Please design the lower half of a clear, single-use culture dish; we need 3 million a year. Heights are from the bench.

- It holds a sample in 1 ml of medium on a flat, wettable floor of at least 2.4 cm², no higher than 2 mm, with its underside at least 0.5 mm up.
- A 28 mm grid must lie over that liquid.
- 5 ml of a second liquid stays separate at 5° of tilt.
- Holders take 54 to 65 mm across, 13 to 20 mm high.
- A loose lid rests on the rim. Its skirt is 55.9 mm across inside near the rim and hangs 8.7 mm below it.
- When stacked, the dish stands on a flat lid inside a raised ring, 53.7 mm across inside and 0.7 mm high. It must not cling there when wet.

The open rim sees a 10 N pinch. Expect 37 °C, gamma sterilising and ethanol wipes outside. Mass limit: 6 g.

Two liquids, a clear floor and a grid seat can all come from one wall folded up and down. I injection mould it in crystal polystyrene, which is clear, takes plasma treatment and bears gamma.

The well is 19.2 mm across at its floor and 4 mm deep, for 1.2 ml. A ledge round it takes the 28 mm grid and slopes inward to drain. The ridge outside rises 6.5 mm above the floor; 5 ml in the moat reaches 5.2 mm there at 5°. Solid up to the ledge, the ridge would add 1.5 g to about 5 g and break the limit, so it is hollow from below.

A foot ring 0.9 mm high and a 0.9 mm floor put the sample at 1.8 mm. The foot is 53.1 mm across, 0.3 mm a side inside the raised ring, and its three gaps let air under.

The band below the rim is set out 0.6 mm to stiffen it. At 54.84 mm it clears the lid. The 10 N pinch remains to be tested.

CAD program (build123d, mm):

```python
"""Base."""

from math import radians, tan
from build123d import *

WALL = 0.9
DRAFT = 1.5  # upright walls of the base
FEATURE_DRAFT = 10  # foot and its air gaps
EDGE, CORNER = 0.25, 0.4  # radii on rim, steps and foot, and where a wall meets a floor or ceiling
BASE_D, BASE_H = 54.84, 13.56
BAND_H, BAND_STEP = 2.5, 0.6  # the band under the rim, and how far it is set out
RING_D, RING_H = 31, 8.3  # the wall between well and moat, at its crest
WELL_FLOOR_D, WELL_MOUTH_D, WELL_DEPTH = 19.2, 20, 4
LEDGE_RISE = 0.4  # the ledge for a grid or membrane drains into the well
FOOT_H, FOOT_W = 0.9, 0.8  # stacking foot: the wall runs on below the floor
FOOT_GAPS, FOOT_GAP_W = 3, 4  # air gaps in the foot, higher than the raised ring on the lid below
FLOOR_Z = FOOT_H + WALL
BAND_Z = BASE_H - BAND_H
BASE_PARTING = BAND_Z + EDGE


def run(height, angle=DRAFT):
    """How far a drafted face moves sideways over a height."""
    return height * tan(radians(angle))


def band(z):
    """Outside radius of the base's band, which narrows toward the rim."""
    return BASE_D / 2 - run(z - BASE_PARTING)


def wall(z):
    """Outside radius of the base's wall and foot."""
    return BASE_D / 2 - BAND_STEP - run(BAND_Z - z)


def half_section(*corners):
    """The outline to revolve, from corners (r, z, radius)."""
    with BuildSketch() as outline:
        Polygon(*[(r, z) for r, z, _ in corners], align=None)
        for r, z, radius in corners:
            if radius:
                fillet(outline.vertices().sort_by_distance((r, z, 0))[0], radius)
    return outline.sketch


mouth_z = FLOOR_Z + WELL_DEPTH
ledge_z = mouth_z + LEDGE_RISE
# radius of each inner wall at a height
ring = lambda z: RING_D / 2 + run(RING_H - z)
well = lambda z: (WELL_FLOOR_D + (WELL_MOUTH_D - WELL_FLOOR_D) * (z - FLOOR_Z) / WELL_DEPTH) / 2
with BuildPart() as gap:
    with BuildSketch(Plane.YZ) as arch:
        Trapezoid(FOOT_GAP_W, FOOT_H, 90 - FEATURE_DRAFT, align=(Align.CENTER, Align.MIN))
        fillet(arch.vertices().group_by(Axis.Y)[-1], CORNER)
    extrude(amount=2 * FOOT_W, both=True)
with BuildPart() as base:
    with BuildSketch(Plane.XZ):
        add(half_section(
            # underside, hollow under the ledge for an even wall
            (0, FOOT_H, 0),
            (well(FOOT_H) + WALL, FOOT_H, WALL),
            (well(mouth_z - WALL) + WALL, mouth_z - WALL, CORNER),
            (ring(ledge_z - WALL) - WALL, ledge_z - WALL, CORNER),
            (ring(FOOT_H) - WALL, FOOT_H, WALL),
            # foot ring
            (wall(0) - FOOT_W, FOOT_H, EDGE),
            (wall(0) - FOOT_W + run(FOOT_H, FEATURE_DRAFT), 0, EDGE),
            (wall(0), 0, EDGE),
            # outer wall, band and rim
            (wall(BAND_Z), BAND_Z, EDGE),
            (band(BAND_Z), BAND_Z, EDGE),
            (band(BASE_H), BASE_H, EDGE),
            (wall(BASE_H) + BAND_STEP - WALL, BASE_H, EDGE),
            (wall(BAND_Z + WALL) + BAND_STEP - WALL, BAND_Z + WALL, EDGE),
            (wall(BAND_Z + WALL) - WALL, BAND_Z + WALL, EDGE),
            # moat
            (wall(FLOOR_Z) - WALL, FLOOR_Z, CORNER),
            (ring(FLOOR_Z), FLOOR_Z, CORNER),
            # crest, ledge and well
            (ring(RING_H), RING_H, CORNER),
            (ring(RING_H) - WALL, RING_H, CORNER),
            (ring(RING_H) - WALL - run(RING_H - ledge_z), ledge_z, CORNER),
            (well(mouth_z), mouth_z, WALL),
            (well(FLOOR_Z), FLOOR_Z, CORNER),
            (0, FLOOR_Z, 0)))
    revolve(axis=Axis.Z)
    # air gaps in the foot ring
    with PolarLocations(wall(0), FOOT_GAPS, start_angle=90):
        add(gap.part, mode=Mode.SUBTRACT)

result = base.part
```
